Six ultrasonic sensors look forward from under a robot's round front deck. This part holds them and closes the gap between the deck and the plate below.

Datum: the vertical axis of the lower plate's arc, at that plate's underside.

- Lower plate: edge radius 220 mm, 4.76 mm thick. This part is fixed to it for good.
- Deck: underside 64.76 mm up. Other supports carry it.
- Side skins: outer faces 212 mm to each side; their front edges are 64.1 mm ahead of the axis.
- Sensors: 32 mm bodies in rubber rings that snap into 37 mm holes and cover 42 mm. Their centres are 32.8 mm up, at 10, 30 and 50° to each side of straight ahead, each looking out radially.

Load: the sensors, 18 g each, and a cleaning hand. Dry rooms. 40 a year.

The sensors must point radially round an arc, so a single curved strip aims all six at once; flat facets would need a fold between every two of them. 5052-H32 sheet, 1.9 mm thick, rolls easily and welds to the lower plate.

The outside radius is 222 mm. That leaves 0.1 mm between strip and plate edge for fitting before welding. The strip spans about 72.6° to each side, where it reaches 212 mm across and runs into the side skins, about 1.8 mm clear of their front edges.

The flat strip is about 560 mm long. Only a 6 mm pilot hole for each sensor is laser-cut in it; the six 37 mm holes are opened with a hole saw after rolling. Some 40 mm of metal stays between neighbouring holes, but only about 14 mm above and below them, 28 of the strip's 65 mm. Cut before rolling, they would let the strip kink at each sensor and stay flatter in between.

It is 64.76 mm high and fills the gap up to the deck, but carries no real load.

The part in build123d (millimetres):

```python
"""Sonar band."""

from functools import cache
from math import acos, degrees
from build123d import *

SKIN = 1.9
DECK_Z = 390
SEAM_X = 14
BAND_CENTRE, BAND_R, BAND_Z = -52, 222, 325.24
SONAR_ANGLES = (-50, -30, -10, 10, 30, 50)
SONAR_Z = 358
SONAR_HOLE = 37


def on_x(points, x, way=1):
    return [Location(Plane((x, y, z), x_dir=(0, 1, 0), z_dir=(way, 0, 0))) for y, z in points]


def within(frames, places):
    return [frame * place for frame in (frames if isinstance(frames, list) else [frames]) for place in places]


SONARS = [Pos(BAND_CENTRE, 0, SONAR_Z) * Rot(0, 0, angle) * on_x([(0, 0)], BAND_R)[0] for angle in SONAR_ANGLES]


def outline(points, radius=0, plane=Plane.XY):
    """A polygon; radius rounds all corners, or those that a {corner: radius} names."""
    with BuildSketch(plane) as sketch:
        Polygon(*points, align=None)
        for corner, r in (radius if isinstance(radius, dict) else dict.fromkeys(points, radius)).items():
            if r:
                fillet(sketch.vertices().sort_by_distance(Vector(corner))[0], r)
    return sketch.sketch


def half_section(points):
    """The section of a round piece about z, from (radius, z) points."""
    return outline(points, plane=Plane.XZ)


def ring_section(bore, outside, z0, z1, edge=0):
    r, R = bore / 2, outside / 2
    if not edge:
        return half_section([(r, z0), (R, z0), (R, z1), (r, z1)])
    return half_section([(r + edge, z0), (R - edge, z0), (R, z0 + edge), (R, z1 - edge), (R - edge, z1), (r + edge, z1), (r, z1 - edge), (r, z0 + edge)])


@cache
def hole_shape(*points):
    with BuildPart() as shape:
        revolve(half_section([(0, 0), *points]), Axis.Z)
    return shape.part


def hole(places, *points):
    shape = hole_shape(*points)
    with Locations(*places):
        add(shape, mode=Mode.SUBTRACT)


def drilled(places, d, depth):
    """A plain hole; a thread that goes right through is drawn so, at its major diameter."""
    hole(places, (d / 2, 0), (d / 2, -depth), (0, -depth))


BAND_ANGLE = degrees(acos((SEAM_X + 0.5 - BAND_CENTRE) / BAND_R))

with BuildPart() as band:
    revolve(Rot(0, 0, -BAND_ANGLE) * ring_section(2 * (BAND_R - SKIN), 2 * BAND_R, 0, DECK_Z - BAND_Z), Axis.Z, 2 * BAND_ANGLE)
    drilled(within(Pos(-BAND_CENTRE, 0, -BAND_Z), SONARS), SONAR_HOLE, 3 * SKIN)

result = band.part
```
